We need the bearing housing for a swinging steel arm under a mobile robot. The arm is a 9.53 mm plate with a 24.3 mm hole, and the housing becomes one piece with it. It turns ±4° on a fixed 12 mm pin, between two cheeks 42.3 mm apart, with the plate midway between them. Below the pin there are 25 mm of room.

Two flanged bronze bushes, 12 x 14 mm with a 6 mm barrel and a 1 mm flange, go in from the ends; their flanges run against the cheeks. The pivot carries up to about 1.2 kN. A wheel with up to 300 N on it stands some 30 mm to one side of the plate, so the arm also tries to tilt. The plate must stand square to the pin. Dry indoor use, 360 a year.

The arm must stand square to its pin, and a plain tube in a clearance hole would tilt during welding. So the hub is turned in S355 with a shoulder: a 24 mm spigot passes the plate, and a 30 mm collar seats on its face. The collar starts 4.8 mm from the middle, which centres the plate between the cheeks.

The length is 40 mm. With two 1 mm flanges that makes 42 mm, leaving 0.3 mm of end play in the 42.3 mm gap. Bushes at the far ends resist tilting best: 300 N on a 30 mm offset adds only 9,000 / 34, about 265 N, at each.

One 14 mm bore runs right through, so both bush seats are reamed in one pass. That is done after welding, which would pull a finished bore out of round. Small chamfers lead the bushes in. S355 welds to the arm without special care, and zinc plating follows.

The model, in FreeCAD:

```python
"""Pivot hub. Its shoulder seats on the plate, and holds it square for welding."""

import FreeCAD as App
import Part
from FreeCAD import Vector

THICK = 9.53
PIVOT_HUB_D, PIVOT_HUB_L, PIVOT_SHOULDER_D = 24, 40, 30
BUSH_D = 14


def turned(points):
    """A body of revolution about z from (radius, height) points."""
    corners = [Vector(x, 0, z) for x, z in points]
    face = Part.Face(Part.makePolygon(corners + corners[:1]))
    return face.revolve(Vector(0, 0, 0), Vector(0, 0, 1), 360)


bore, r, shoulder, end = BUSH_D / 2, PIVOT_HUB_D / 2, PIVOT_SHOULDER_D / 2, PIVOT_HUB_L / 2
hub = turned([(bore + 0.4, -end), (r - 0.4, -end), (r, 0.4 - end), (r, THICK / 2), (shoulder, THICK / 2), (shoulder, end - 0.4), (shoulder - 0.4, end),
              (bore + 0.4, end), (bore, end - 0.4), (bore, 0.4 - end)])

result = hub
Part.show(result)
```
